- Closes a service opening in the upright outer wall of a machine arm, and keeps grinding dust and spatter off the gearbox or current brush behind it.
- Datum: the opening's centre. The opening is 280 mm wide and 226 mm high, with 15 mm corner radii, in 10 mm plate.
- Six M5 threads surround it: at 0 and ±149 mm across, ±124 mm up and down.
- The flat wall around it reaches 168 mm to one side and 155 mm up and down.
- Someone will lean on it: 200 N by hand in the middle should not push it in by more than 2 mm.
- It comes off a few times a year, with one key, and is handled without gloves.
- 240 needed each year.

It is a flat lid, so flat sheet will do, laser-cut in one pass with its holes. A folded rim would stiffen it, but would cost bends on 240 pieces a year that the load doesn't ask for.

Thickness comes from the hand. With its edges simply supported, a 2 mm steel sheet over this opening gives about 0.9 mm under 200 N. For 1 mm sheet the same formula says eight times as much, about 7 mm, but it holds only while the dip is well under the sheet's thickness. Beyond that the sheet also stretches, which stiffens it: with its edges free to draw in, it would give roughly 2.6 mm, still over the 2 mm allowed.

The lid is 320 x 270 mm. That laps the opening by 20 mm at the sides and 22 mm above and below, and leaves 11 mm from each screw's centre to the edge. It ends 8 mm short of the wall's nearest edge. The six holes are 5.5 mm, so the screws start easily.

The corners are rounded to 8 mm and the outline is chamfered 0.5 mm on both faces, for bare hands and because paint draws thin on a sharp edge. DC01 takes that coat well.

The part in FreeCAD (millimetres):

```python
"""Hatch cover."""

import FreeCAD as App
import Part
from FreeCAD import Vector

CLEARANCE = {3: 3.4, 4: 4.5, 5: 5.5, 6: 6.6, 8: 9, 10: 11, 12: 13.5, 16: 17.5}
EDGE_BREAK = 0.5  # chamfer on the open cut edges of pieces that are too large to tumble, for hands and paint
COVER_T = 2
COVER_SCREW = 5


def row(count, pitch):
    return [(k - (count - 1) / 2) * pitch for k in range(count)]


def grid(xs, ys, centre=(0, 0)):
    return [(centre[0] + x, centre[1] + y) for x in xs for y in ys]


def rim_of(w, h, inset, across, high, centre=(0, 0)):
    """Screws round the edge of a w x h cover."""
    xs, ys = row(across, (w - 2 * inset) / (across - 1)), row(high, (h - 2 * inset) / (high - 1))
    return grid(xs, (ys[0], ys[-1]), centre) + grid((xs[0], xs[-1]), ys[1:-1], centre)


HATCH = (320, 270)
HATCH_SCREWS = rim_of(*HATCH, 11, 3, 2)


def break_rim(plate):
    """Chamfers a plate's outline on its bottom and top face."""
    faces = [f for f in plate.Faces if abs(f.normalAt(0, 0).z) > 0.99]
    return plate.makeChamfer(EDGE_BREAK, [edge for face in faces for edge in face.OuterWire.Edges])


size = HATCH
radius = 8
screws = HATCH_SCREWS

sheet = Part.makeBox(size[0], size[1], COVER_T, Vector(-size[0] / 2, -size[1] / 2, 0))
sheet = sheet.makeFillet(radius, [e for e in sheet.Edges if e.BoundBox.ZLength > COVER_T / 2])
holes = [Part.makeCylinder(CLEARANCE[COVER_SCREW] / 2, COVER_T + 2, Vector(x, y, -1)) for x, y in screws]
sheet = sheet.cut(Part.makeCompound(holes))
sheet = break_rim(sheet)

result = sheet
Part.show(result)
```
